- Fixed core of a drone's brushless motor: it holds the bearings and the wound stator on the arm. 12,000 a year.
- Datum: motor axis, z up from the arm's top face.
- Arm: four M3 screws on a 16 mm circle come up from below and reach z = 4.
- Two ball bearings, 4 x 9 x 4 mm, sit at z = 2 to 6 and 9.8 to 13.8. The lower one is fitted from below, the upper from above.
- Stator: bore 11 mm, from z = 6.4 to 13.4, with a round key 1.92 mm across centred at 6.1 mm radius. It is bonded on.
- Coils hang down to z = 5 outside 6.7 mm radius.
- Three leads, 1.7 mm thick, come in low over the arm, midway between two of the screws, and climb to the coils.
- Loads: 16 N of thrust pulls the lower bearing upward; motor torque peaks at 0.2 N m.
- The stator's heat should pass to the arm.

One piece has to keep both bearings and the stator on one axis, so I turn it from 7075-T6 bar and then mill the feet and keyway. Aluminium also leads the stator's heat down to the arm.

The bearing seats are 8.99 mm for a light press. Between them the bore narrows to 7.6 mm, which leaves a shoulder of about 0.7 mm for each outer ring. Thrust pulls the lower bearing up against its shoulder, so the press fit doesn't carry it.

The column is 10.96 mm across, which leaves 0.02 mm a side for adhesive, and the stator stands on a 13 mm step at z = 6.4. A 2 mm round keyway clocks it. Beside that keyway the upper seat's wall is 0.6 mm, and half that at the lead-in chamfer, the thinnest place on the part.

Four feet, 4 mm thick, give the screws thread over their full reach and stay 1 mm under the coils. A full disc would add weight and block the three leads, which climb to the coils between two of the feet.

CAD program (build123d, mm):

```python
"""Motor base."""

from build123d import *

UP = (Align.CENTER, Align.CENTER, Align.MIN)
INSIDE_R = 1.6  # inside corners, for a 3 mm router bit
MOTOR_PCD = 16  # motor mount: four M3 on this circle
FOOT_T, FOOT_R, BASE_D = 4, 2.9, 13
COLUMN_D, COLUMN_BORE = 10.96, 7.6
BEARING_D = 9
BEARING_W = 4
BEARING_SEAT = BEARING_D - 0.01  # N7
BEARING_Z = (2, 9.8)
COLUMN_TOP = BEARING_Z[1] + BEARING_W
STATOR_Z = 6.4
KEY_AT = 6.1
KEYWAY_D = 2
LEAD_IN = 0.3


def outline(points, radius=0, inside=None):
    """A sketch through the points; corners get the radius, and inside corners their own if it is given."""
    area = sum(a[0] * b[1] - a[1] * b[0] for a, b in zip(points, points[1:] + points[:1]))
    points = points if area > 0 else points[::-1]
    hollow = [Vector(b) for a, b, c in zip(points[-1:] + points, points, points[1:] + points[:1]) if (Vector(b) - Vector(a)).cross(Vector(c) - Vector(b)).Z < 0]
    with BuildSketch(mode=Mode.PRIVATE) as sketch:
        Polygon(*points, align=None)
        corners = [Vector(v) for v in sketch.vertices()]
        for r, some in ((inside or radius, hollow), (radius, [p for p in corners if all((p - h).length > 1e-6 for h in hollow)])):
            if r and some:
                fillet([v for v in sketch.vertices() if any((Vector(v) - p).length < 1e-6 for p in some)], r)
    return sketch.sketch_local


def revolved(points):
    """A half section (radius, z) turned about z."""
    with BuildPart(mode=Mode.PRIVATE) as part:
        revolve(Plane.XZ * outline(points), Axis.Z)
    return part.part


def base_outline():
    with BuildSketch(mode=Mode.PRIVATE) as cross:
        Circle(BASE_D / 2 + 0.3)
        for angle in (0, 90):
            SlotCenterToCenter(MOTOR_PCD, 2 * FOOT_R, rotation=angle)
        fillet([v for v in cross.vertices() if abs(Vector(v).length - BASE_D / 2 - 0.3) < 1e-3], INSIDE_R)
    return cross.sketch_local


lower, upper, lead = BEARING_Z[0] + BEARING_W, BEARING_Z[1], LEAD_IN
seat, bore, column = BEARING_SEAT / 2, COLUMN_BORE / 2, COLUMN_D / 2
with BuildPart() as base:
    extrude(base_outline(), FOOT_T)
    add(revolved([(0, 0), (BASE_D / 2, 0), (BASE_D / 2, STATOR_Z), (column, STATOR_Z), (column, COLUMN_TOP - lead), (column - lead, COLUMN_TOP), (0, COLUMN_TOP)]))
    add(revolved([(0, 0), (seat + lead, 0), (seat, lead), (seat, lower), (bore, lower), (bore, upper), (seat, upper), (seat, COLUMN_TOP - lead), (seat + lead, COLUMN_TOP), (0, COLUMN_TOP)]), mode=Mode.SUBTRACT)
    with PolarLocations(MOTOR_PCD / 2, 4):
        Cylinder(1.5, FOOT_T, align=UP, mode=Mode.SUBTRACT)
    with Locations((KEY_AT, 0, STATOR_Z)):
        Cylinder(KEYWAY_D / 2, COLUMN_TOP - STATOR_Z, align=UP, mode=Mode.SUBTRACT)

result = base.part
```
